This is the last frame of the equipment rack in a radio-controlled submarine, the one staff see when the nose is off. One a year.

Coordinates are (port, up) from the hull's axis:
- three M3 rods at (±23, 4) and (0, −22); on each, a nut and 6 mm washer press it with 250 N, against a 5 mm spacer at the sides and a steel bar at the bottom;
- battery pack, 43.8 wide × 14.8 high, rounded at the sides, lying on a tray whose top is at −13.5. It must slide out forwards. The tray, 2 mm thick and here 28 mm wide, passes through too;
- a shelf's tab, 16 × 2 mm, underside at 4;
- main switch with a 6 mm bush at (0, 19.5);
- charging socket with an 8 mm bush at (−15, 13);
- aerial coil on a spigot of 5 mm at (16.6, 13.6).

The rack slides through a 54 mm ring. The aerial works at 40 MHz, so keep conductors away from its coil. The space is dry.

The coil sits on this frame, which rules out a metal plate. Phenolic laminate insulates, stays flat and stands the clamping: under a spacer's end, 250 N on 11.6 mm² is 22 MPa. A 2 mm sheet is routed to a disc of 53.6 mm, which passes the ring with 0.2 mm all round.

The battery window is 45 × 17.6 mm with 8 mm corners, from −15.6 to 2.0. It takes pack and tray together, and its round corners leave 3.5 mm to the side rods' holes.

The shelf's slot is 2.2 mm wide, one pass of a 2.2 mm cutter. Its round ends lie just outside the tab's corners, so nothing needs filing. Between slot and window a bar of 1.9 mm remains; the side rods' holes leave about as much to the rim. These are the thinnest places.

Switch and socket get holes 0.2 mm over their bushes, and the coil's spigot 0.1 mm, for bonding.

CAD program (FreeCAD, mm):

```python
"""Front rib."""

import FreeCAD as App
import Part
from FreeCAD import Vector

RIB_D, RIB_T, TANK_Z = 53.6, 2, 4
KEEL_ROD_Z = -22  # the third rod gives the rack depth: held by the tail alone, it droops 1.5
SIDE_RODS, KEEL_ROD = ((-23, TANK_Z), (23, TANK_Z)), (0, KEEL_ROD_Z)
RACK_RODS = (*SIDE_RODS, KEEL_ROD)
RACK_HOLE = 3.2
TRAY_TOP = -13.5
SLOT_PLAY = 0.2
TRAY_UNDER = TRAY_TOP - RIB_T
DECK_Z = 4
TAB_W = 16
SLOT_END = 0.3
COIL_AT = (16.6, 13.6)
BOBBIN_SEAT = 5.1
BATTERY_WINDOW = (45, 17.6, 8)
SWITCH_Z = 19.5
SWITCH_BUSH_D = 6
JACK_Y = -15
JACK_Z = 13
JACK_D = 8


def rib_outline():
    """A rib seen from the bow: rod holes."""
    wires = [Part.Wire(Part.makeCircle(RIB_D / 2))]
    for x, y in RACK_RODS:
        wires.append(Part.Wire(Part.makeCircle(RACK_HOLE / 2, Vector(x, y, 0))))
    return Part.makeFace(wires, "Part::FaceMakerBullseye")


def tab_slot(under, width=TAB_W):
    """The slot for the tab of a sheet that lies on that level."""
    x = width / 2 - SLOT_END
    y = under + RIB_T / 2
    r = (RIB_T + SLOT_PLAY) / 2
    edges = [
        Part.LineSegment(Vector(-x, y - r, 0), Vector(x, y - r, 0)).toShape(),
        Part.Arc(Vector(x, y - r, 0), Vector(x + r, y, 0), Vector(x, y + r, 0)).toShape(),
        Part.LineSegment(Vector(x, y + r, 0), Vector(-x, y + r, 0)).toShape(),
        Part.Arc(Vector(-x, y + r, 0), Vector(-x - r, y, 0), Vector(-x, y - r, 0)).toShape(),
    ]
    return Part.Face(Part.Wire(edges))


rib = rib_outline().extrude(Vector(0, 0, RIB_T))
slot = tab_slot(DECK_Z).extrude(Vector(0, 0, RIB_T))

# the battery slides out through this window
window_w, window_h, window_r = BATTERY_WINDOW
window = Part.makeBox(window_w, window_h, RIB_T, Vector(-window_w / 2, TRAY_UNDER - SLOT_PLAY / 2, 0))
corners = [e for e in window.Edges if e.BoundBox.ZLength > RIB_T / 2]
window = window.makeFillet(window_r, corners)

switch_hole = Part.makeCylinder(SWITCH_BUSH_D / 2 + 0.1, RIB_T, Vector(0, SWITCH_Z, 0))
jack_hole = Part.makeCylinder(JACK_D / 2 + 0.1, RIB_T, Vector(JACK_Y, JACK_Z, 0))
coil_hole = Part.makeCylinder(BOBBIN_SEAT / 2, RIB_T, Vector(*COIL_AT, 0))

result = rib.cut([slot, window, switch_hole, jack_hole, coil_hole])
Part.show(result)
```
